A wave sensor of about 10 kg, packed in foam, is lowered into a buoy in this open-topped container. The foam is 284 mm across its middle, 280 mm across its ends and 278 mm high, with its bottom edge rounded to 15 mm. On it lies a lid 283.6 mm across and 10 mm thick, which is held by six M3 countersunk screws, driven radially through the container's wall into the middle of the lid's edge. The way in is a 300 mm opening and then a 296 mm hole in a shelf. It stands on a flat rubber ring, 210 to 270 mm in diameter; clamps press the lid down with 600 N, and their undersides are 296 mm above the rubber. Dry inside the hull; 100 a year.

At 100 a year, a deep round pan suits spinning: one mandrel, no seam, and a smooth inside for the foam. Aluminium 5052 spins well, with an anneal between the two stages, and adds little to the weight that is lowered.

The inside follows the foam at its widest: 284 mm, with a 15 mm radius at the floor. The wall is 3 mm. An M3 countersunk head is 1.9 mm deep, so it lies flush with sound metal behind it and can't catch on the edge of the opening. Outside, 290 mm leaves 5 mm all round in the opening and 3 mm in the shelf.

The can is 294 mm high. Its rim stands 3 mm above the lid and 2 mm below the clamps, so the clamps load the lid and never the rim. The six holes are drilled in a jig, 283 mm above the inside floor.

CAD program (build123d, mm):

```python
"""Sensor can. A spun pan, with the inside of its floor at z = 0."""

from math import sqrt
from build123d import *

CLEAR = {2: 2.4, 3: 3.4, 4: 4.5, 5: 5.5, 6: 6.6, 8: 9, 10: 10.5, 12: 13}
SUNK_HEAD = 2.24  # ISO 10642: head diameter over thread diameter
HULL_R = 350
SHELL_T = 2
INNER_R = HULL_R - SHELL_T
SEAT_D = 300
SEAT_T = 5
PAD_T = 4
SEAT_Z = -sqrt(INNER_R**2 - (SEAT_D / 2) ** 2)
CAN_D, CAN_T, CAN_ROUND = 290, 3, 15
CAN_Z = SEAT_Z + SEAT_T + PAD_T
CUSHION_H = 139
SENSOR_Z = CAN_Z + CAN_T + CUSHION_H
LID_T = 10
LID_SUNK = 3
LID_SCREWS = 6
LID_M = 3
LID_Z = SENSOR_Z + CUSHION_H
CAN_H = LID_Z + LID_T + LID_SUNK - CAN_Z


def cyl(d, z0, z1, mode=Mode.ADD):
    """A cylinder about z, between two heights."""
    with Locations((0, 0, (z0 + z1) / 2)):
        Cylinder(d / 2, abs(z1 - z0), mode=mode)


def bore(d, z0, z1):
    cyl(d, z0, z1, Mode.SUBTRACT)


def sunk(m, top, through):
    """Clearance hole and countersink for an ISO 10642 screw."""
    bore(CLEAR[m], top - through, top)
    with Locations((0, 0, top)):
        Cone(0, SUNK_HEAD * m / 2, SUNK_HEAD * m / 2, align=(Align.CENTER, Align.CENTER, Align.MAX), mode=Mode.SUBTRACT)


LID_WAYS = [Rot(0, 0, 360 * k / LID_SCREWS) * Pos(0, 0, LID_T / 2) * Rot(0, 90, 0) for k in range(LID_SCREWS)]  # from the lid's underside; z points outward
CAN_WAYS = [Pos(0, 0, 2 * CUSHION_H) * place for place in LID_WAYS]  # from the can's floor

depth = CAN_H - CAN_T
with BuildPart() as p:
    with BuildSketch(Plane.XZ):
        with Locations((0, -CAN_T)):
            RectangleRounded(CAN_D, 2 * CAN_H, CAN_ROUND + CAN_T, align=(Align.CENTER, Align.MIN))
        RectangleRounded(CAN_D - 2 * CAN_T, 2 * depth, CAN_ROUND, align=(Align.CENTER, Align.MIN), mode=Mode.SUBTRACT)
        with Locations((0, depth)):
            Rectangle(CAN_D, 2 * depth, align=(Align.MIN, Align.MAX), mode=Mode.INTERSECT)
    revolve(axis=Axis.Z)
    with Locations(*CAN_WAYS):
        sunk(LID_M, CAN_D / 2, 2 * CAN_T)

result = p.part
```
